- Carries the toothed ring of a worm wheel and turns the customer's shaft.
- Datum: the wheel's middle, on the output axis; both ends are alike.
- Customer's shaft: 25 mm, gripped over 92 mm, 8 mm key, keyway to 28.3 mm.
- Bearings: 40 mm bore, 15 mm wide, inner faces at ±21 mm.
- Lip seals run on 40 mm, between 38.5 and 45.5 mm from the middle; they are pushed on over the ends.
- Toothed ring: bronze CuSn12, 18 mm wide, centred, tooth roots at radius 34.7 mm.
- Load: 84 N m either way between ring and shaft, 3,380 N radial at one end, 320 N axial.
- Runs at 47 rpm in oil up to about 90 °C.
- 30,000 a year; bronze is the costly metal in the wheel.

The hub needs strength and ground journals but no bearing bronze, so it is ductile iron, sand-cast solid with 2 mm stock on the turned ends.

The ring is poured round the raw casting. Eight rounded lugs, 8 mm wide and 12 mm long, stand 3 mm out of a 26 mm radius boss and lock it. Each takes 84,000 / 27.5 / 8 = 380 N, about 11 MPa on its side. No screws or press fit are needed.

With the ring on, the hub is turned, bored and broached, and its journals are ground. The 40 mm journals leave 3.5 mm of iron between the keyway's corners and the grinding undercuts. Shoulders of 47 mm diameter pass side thrust to the bearings.

A key along the whole bore sees 84,000 / 12.5 = 6,720 N, or roughly 24 MPa. The ends have 30° lead-ins for the seal lips, but these are only 0.8 mm deep, because the dust lips run right behind them. That leaves 38.4 mm at the end face, where DIN 3760 asks for about 36.8 mm on a 40 mm shaft, so on the bare end a lip could catch on the edge and be cut. The seals are therefore pushed on over a thin tapered sleeve that covers the edge and widens from 36 mm to just over 40 mm, at assembly and whenever one is replaced.

The part in OpenSCAD (millimetres):

```openscad
// Wheel hub.

$fn = 96;

DRAFT = 1.5;
SAND_STOCK = 2;
PRESS = 0.01;
EDGE = 0.5;
UNDERCUT = 0.25;  // the grinding wheel's run-out at a shoulder
UNDERCUT_W = 1.5;
WHEEL_D = 82.5;
WHEEL_W = 18;
OUTPUT_BEARING = [40, 68, 15];
OUTPUT_BEARING_AT = 21;
HUB_SHOULDER = OUTPUT_BEARING_AT;
HUB_Y = 46;
HUB_BORE = 25;
HUB_KEY = [8, 15.8];  // DIN 6885 keyway: width, floor from the axis
HUB_SHOULDER_D = 47;
HUB_NOSE = 0.8;  // lead-in for the seals; it ends at their dust lips, so they go on over a tapered sleeve
HUB_BOSS_R = 26;
LUG_R = 29;
LUG_W = 8;
LUG_L = 12;
LUGS = 8;
eps = 0.01;

// Revolves a closed (radius, height) outline of the upper half, together with its mirror image.
module turned(points)
    rotate_extrude()
        for (side = [0, 1])
            mirror([0, side]) polygon(points);

module keyway(width, floor, start, end)
    translate([0, -width / 2, start - eps])
        cube([floor, width, end - start + 2 * eps]);

// The hub as cast. The lugs lock the rim that is poured round them.
module hub_casting() {
    shoulder = HUB_SHOULDER + SAND_STOCK;
    tip = HUB_Y + SAND_STOCK;
    r = OUTPUT_BEARING[0] / 2 + SAND_STOCK;
    turned([
        [0, 0],
        [HUB_BOSS_R, 0],
        [HUB_BOSS_R - shoulder * tan(DRAFT), shoulder],
        [r + (tip - shoulder) * tan(DRAFT), shoulder],
        [r, tip],
        [0, tip]
    ]);
    for (i = [0 : LUGS - 1])
        rotate([0, 0, i * 360 / LUGS])
            translate([LUG_R - LUG_W / 2, 0, 0])
                turned([
                    [0, 0],
                    [LUG_W / 2, 0],
                    [LUG_W / 2 - LUG_L / 2 * tan(2 * DRAFT), LUG_L / 2],
                    [0, LUG_L / 2]
                ]);
}

// One end of the hub, inward, with the undercut at the shoulder (shaft seat 6008, k6).
function hub_contour() =
    let (
        r = (OUTPUT_BEARING[0] + PRESS) / 2,
        floor_r = OUTPUT_BEARING[0] / 2 - UNDERCUT,
        shoulder = HUB_SHOULDER
    ) [
        [r - HUB_NOSE, HUB_Y],
        [r, HUB_Y - HUB_NOSE / tan(30)],
        [r, shoulder + UNDERCUT_W],
        [floor_r, shoulder + UNDERCUT_W],
        [floor_r, shoulder],
        [HUB_SHOULDER_D / 2, shoulder],
        [HUB_SHOULDER_D / 2, WHEEL_W / 2]
    ];

difference() {
    intersection() {
        hub_casting();
        turned(concat(
            [[HUB_BORE / 2, 0], [HUB_BORE / 2, HUB_Y - EDGE], [HUB_BORE / 2 + EDGE, HUB_Y]],
            hub_contour(),
            [[WHEEL_D / 2, WHEEL_W / 2], [WHEEL_D / 2, 0]]
        ));
    }
    keyway(HUB_KEY[0], HUB_KEY[1], -HUB_Y, HUB_Y);
}
```
